The battery stands on pegs that stop it sliding, but nothing stops it hopping up. Please design what holds it down.

Zero is the steel bulkhead's face (y), the top of the pack (z) and the middle of the pack (x). The pack weighs 16 kg and its top reaches from y = 2 to 152. Handle and electronics take the top up to x = 7; from there to x = 150 it is free. The bulkhead has three M5 threads at z = 17 and x = 37, 77 and 117. A foam pad, 100 x 50 x 5 mm, goes between your part and the pack and should be squeezed by about 1.5 mm. The body cover is at z = 35. Allow for a jolt that lifts the pack with its own weight, 160 N. The pack gets swapped, so this comes off often. 200 a year.

An angle screwed to the bulkhead reaches over the pack and comes off with three screws. It is one laser-cut strip of 2 mm DC01 with a single bend.

The arm is 110 mm wide, which covers the 100 mm pad and stays within the free part of the top, and 60 mm long, enough for the pad's 50. The jolt's 160 N acts at the pack's middle, 77 mm from the bulkhead and beyond the pad, so the pack tips on its lower edge at y = 2 and presses on the pad's middle, 35 mm from the bulkhead, with 160 x (77 - 2)/(35 - 2) = 364 N. The weakest section, the row of screw holes, sees 364 x 35/((110 - 3 x 6.6) x 2²/6) = 212 MPa. DC01 is sure to bear only 140 MPa, so the part as drawn may stay bent after such a jolt. Before it is made, the sheet must change to 2 mm S355MC, which yields at 355 MPa; the shape stays.

The upright leg is 23 mm high. With the arm 3.5 mm above the pack it ends at 26.5, under the cover. Its holes are 6.6 mm for M5 screws, so the part can be pressed down onto the foam before it is tightened, and small differences in pack height don't matter.

CAD program (CadQuery, mm):

```python
"""Battery retainer. Holds the pack down on its feet, from the rear bulkhead.

Zero is the bulkhead's face (y), the arm's underside (z) and the arm's middle (x): x = 77, z = 3.5 from the brief's zero.
"""

import cadquery as cq

CLEAR = {3: 3.4, 4: 4.5, 5: 5.5, 6: 6.6, 8: 9}  # ISO 273, medium
SHEET_T = 2
RETAINER_W = 110
RETAINER_L = 60
RETAINER_EAR = 23
RETAINER_SCREWS = [(x, 13.5) for x in (-40, 0, 40)]


def folded(length, ear, width, thickness=SHEET_T):
    """Sheet bent to an L, length along y and ear along z, both outside; the inner radius is one thickness."""
    bend = 2 * thickness
    return (
        cq.Workplane("YZ")
        .moveTo(length, 0)
        .lineTo(bend, 0)
        .tangentArcPoint((0, bend), relative=False)
        .lineTo(0, ear)
        .lineTo(thickness, ear)
        .lineTo(thickness, bend)
        .tangentArcPoint((bend, thickness), relative=False)
        .lineTo(length, thickness)
        .close()
        .extrude(width / 2, both=True)
    )


screw_holes = (
    cq.Workplane("XZ")
    .pushPoints(RETAINER_SCREWS)
    .circle(CLEAR[6] / 2)
    .extrude(-SHEET_T)
)

retainer = folded(RETAINER_L, RETAINER_EAR, RETAINER_W).cut(screw_holes)

result = retainer
```
